The electronics bay in a drone's tail is open toward the batteries, and this part closes the gap there against rain and dust. The gap is 244 mm wide, between two rubber cable grips, and stands on the front edge of a flat tray; the plastic cover's rim, 1.5 mm thick, comes down 49 mm above the tray, between 5.7 and 7.2 mm behind that edge. It carries no load but the rim's pressure, must let the cover come off for service, and is needed 120 times a year.

The rim is thin and its height will vary a little, so the wall should give way to it rather than meet it exactly. Closed-cell foam does that and soaks up no water.

I cut a plain rectangle from 8 mm sheet, 244 wide and 50.5 high. The extra 1.5 mm lets the rim press into the top edge and seal along its length. An extra 0.5 mm would be too little: the cover has 5.5 mm holes for its M4 screws, so the rim can sit 0.75 mm high and would then leave a gap of 0.25 mm. With 1.5 mm, the rim still presses in by 0.75 mm when the cover sits that high. At 8 mm thick, the wall reaches from the tray's edge to 0.8 mm past the rim's inner side, so the rim lands wholly on foam.

No lead crosses here, because the grips on both sides take them all. The wall therefore needs no slits or holes, which would be the first places to leak. It is bonded to the tray and stays there when the cover is lifted. I bond its ends to the grips too. They meet the grips without any squeeze, so if they only touched, a wall cut slightly short would leave a slit there; the soft foam is easily drawn out that far as it is stuck down.

CAD program (FreeCAD, mm):

```python
"""Tail bay wall. Closed-cell foam between the cord grips, bonded to them and to the tray; the canopy's front rim bears on it.
x runs along the wall from its middle, y up from the ground under the drone, with the tray's top at 506, and z through the thickness from its middle."""

import FreeCAD as App
import Part
from FreeCAD import Vector

TRAY_Z = 504
TRAY_T = 2
CANOPY_STEP = (288, 555)  # along the drone, and up to the rim
GRIP_T, GRIP_X, WALL_NIP = 8, 122, 1.5  # grips and walls close each bay on the tray's edge, and the canopy presses into the foam, even when it sits 0.75 high
TRAY_TOP = TRAY_Z + TRAY_T

wall = Part.makeBox(
    2 * GRIP_X,
    CANOPY_STEP[1] + WALL_NIP - TRAY_TOP,
    GRIP_T,
    Vector(-GRIP_X, TRAY_TOP, -GRIP_T / 2),
)

result = wall
Part.show(result)
```
